A charger's plug parks in a sleeve that passes through the side wall of a sealed case. Rain reaches the sleeve's mouth, and this part keeps it out of the case.

All positions from the sleeve's axis, y up:

- The sleeve's flange is 60 mm wide, from y −38 to y 50, with 8 mm corners. It lies behind the flat wall.
- The sleeve has a round body of 25.3 mm radius. A latch tunnel 20.4 mm wide rises to y 43.2, and a keyway 12.4 mm wide drops to y −28.5.
- Four stops, 7.2 mm across at the root, at x ±21, y −28 and 38, hold wall and flange 2 mm apart. Screws come through the wall into them, and their holes must be sealed too.
- IP55, up to 50 °C.
- 20,000 a year.

Water can enter round the sleeve and through the four screw holes, so one sheet covers the whole flange and closes round each stop. It is closed-cell EPDM foam, 3 mm thick, squeezed by a third to the 2 mm that the stops allow.

The outline matches the flange, 60 × 88 mm. The middle opening follows the sleeve with 0.3 mm of room, including tunnel and keyway, so the gasket slides on and is located by the sleeve itself. The stops pass through 7.6 mm holes, 0.2 mm clear a side.

The narrowest web, beside the round body, is 30 − 25.55 = 4.45 mm. That is wide enough for a steel-rule die to cut the outline and all five openings in one stroke.

The model, in OpenSCAD:

```openscad
// Holster gasket.

$fn = 96;

SHELL = 2.5;
TUNNEL_W = 15;
TUNNEL_TOP = 40.5;
GASKET = 3;
HOLSTER_SCREWS = [for (x = [-21, 21], y = [-28, 38]) [x, y]];
eps = 0.01;

module rounded_rectangle(width, height, r) {
    offset(r = r)
        square([width - 2 * r, height - 2 * r], center = true);
}

// The dummy SAE J1772 inlet: bore, keyway and latch tunnel.
module holster_mouth(grow) {
    circle(r = 22.55 + grow, $fn = 192);
    for (slot = [[TUNNEL_W, TUNNEL_TOP], [7, -25.8]]) {
        width = slot[0];
        reach = slot[1];
        translate([0, reach / 2])
            rounded_rectangle(width + 2 * grow, abs(reach) + 2 * grow, 0.5 + grow);
    }
}

module holster_flange() {
    translate([0, 6])
        rounded_rectangle(60, 88, 8);
}

module gasket() {
    difference() {
        linear_extrude(height = GASKET)
            holster_flange();
        translate([0, 0, -eps])
            linear_extrude(height = GASKET + 2 * eps) {
                holster_mouth(SHELL + 0.5);
                for (p = HOLSTER_SCREWS)
                    translate(p)
                        circle(r = 3.8);
            }
    }
}

gasket();
```
